The mast of a lifting cart is a folded channel of 4 mm 5052 aluminium, 198 wide outside and 96 deep, open to the rear. An open channel twists easily. Two equal pieces are to tie its side walls together across the open side; 160 a year.

- Heights of their middles above the deck: 280 and 1,005.
- Twist: 36 N m, from a 150 N push on one end of the cart's handle, 238 off centre.
- Inside the channel an energy chain runs up to 5 mm short of the walls' rear edges, so nothing may reach in.
- Behind those edges 15 mm are free.
- At the upper place the free height is 955 to 1,050.
- The mast is hidden inside a column.

Nothing may reach into the channel, so the piece has to lie on the walls' rear edges: a flat plate, laser-cut from the mast's own 4 mm 5052 and welded on.

It is 194 mm long. Its ends therefore stop in the middle of each 4 mm edge, and leave a 2 mm step for a fillet weld.

For the height I treat the mast as a closed box. The shear flow is 36,000 / (2 × 194 × 96) = 0.97 N/mm. Over the 725 mm between the two plates that makes about 700 N, up on one wall and down on the other. Half the length as lever gives 700 × 97 = 68 N m. A plate 50 mm high would have a section modulus of 4 × 50² / 6 = 1,667 mm³, and a stress of 41 MPa. Annealed by the weld, 5052 still yields only at about 90. The corners are rounded to 3 mm.

That would do for the plate, but not for the welds at its ends. A 2 mm fillet has a throat of 1.4 mm, so over 50 mm its section modulus is 1.4 × 50² / 6 = 583 mm³, and the same 68 N m makes 117 MPa. Both plates are therefore 80 mm high: 1.4 × 80² / 6 = 1,493 mm³, and 46 MPa in the welds. The plate itself then bears 16 MPa. The upper one reaches from 965 to 1,045, within its free height.

The part in CadQuery (millimetres):

```python
"""Mast brace. Ties the mast's side walls together across the open side.

The origin is the middle of the face that lies on the walls' rear edges, not the deck; y points to the rear and z up.
"""

import cadquery as cq

MAST_HALF = 99
MAST_T = 4
BRACE_H = 80  # gives the end welds their length


brace = (
    cq.Workplane("XY")
    .box(2 * MAST_HALF - MAST_T, MAST_T, BRACE_H, centered=(True, False, True))
    .edges("|Y")
    .fillet(3)
)

result = brace
```
